Just behind a robot's tool flange, two stacked drive flanges would show as raw edges. A ring is wanted to cover them and finish the polished wrist.

- The flanges are both 84 mm across and together 14.5 mm long. The ring goes on from the front and is fixed to the rear one.
- Behind it the wrist ends in a polished aluminium rim 90 mm across, which it should continue.
- In front, the turning tool flange begins 13 mm beyond the drive flanges.
- Screw heads on the front flange reach out to 40 mm from the axis and must stay accessible.
- It carries no working load but takes knocks.

One per arm, 200 a year.

To go with the wrist, the ring is bare aluminium, left as turned. Turning 6061-T6 tube wastes little metal on a ring with a wall of about 3 mm.

The outside is 90 mm, flush with the wrist. The 84.1 mm bore leaves 0.05 mm all round for adhesive, so the ring needs no screws of its own. A 0.5 mm lead-in at the rear helps it over the flanges. The length of 14.5 mm spans both flanges and ends 13 mm short of the tool flange. The screw heads stay open from the front, since they lie 2 mm inside the bore.

The front rim is whole to the full 14.5 mm. A notch through the wall, 4.76 mm wide and 3 mm deep, would bare as much of the front flange's raw edge, which the ring is there to cover, and nothing needs one. A 1 mm bevel takes the sharp edge off the front rim, where knocks land.

The part in CadQuery (millimetres):

```python
"""Head band."""

import cadquery as cq

LEAD_IN = 0.5
GEAR_OD = 84
GEAR_FLANGE = 7
HOUSING_FLANGE = 7.5
BAND_D = 90


def turned(profile):
    """A closed profile of (radius, z), revolved about z."""
    return cq.Workplane("XZ").polyline(profile).close().revolve(360, (0, 0, 0), (0, 1, 0))


def band_profile():
    bore, high, c = (GEAR_OD + 0.1) / 2, HOUSING_FLANGE + GEAR_FLANGE, LEAD_IN
    return [(BAND_D / 2, 0), (BAND_D / 2, high - 1), (BAND_D / 2 - 1, high)], [(bore + c, 0), (bore, c), (bore, high)]


outside, inside = band_profile()
band = turned(outside + inside[::-1])

result = band
```
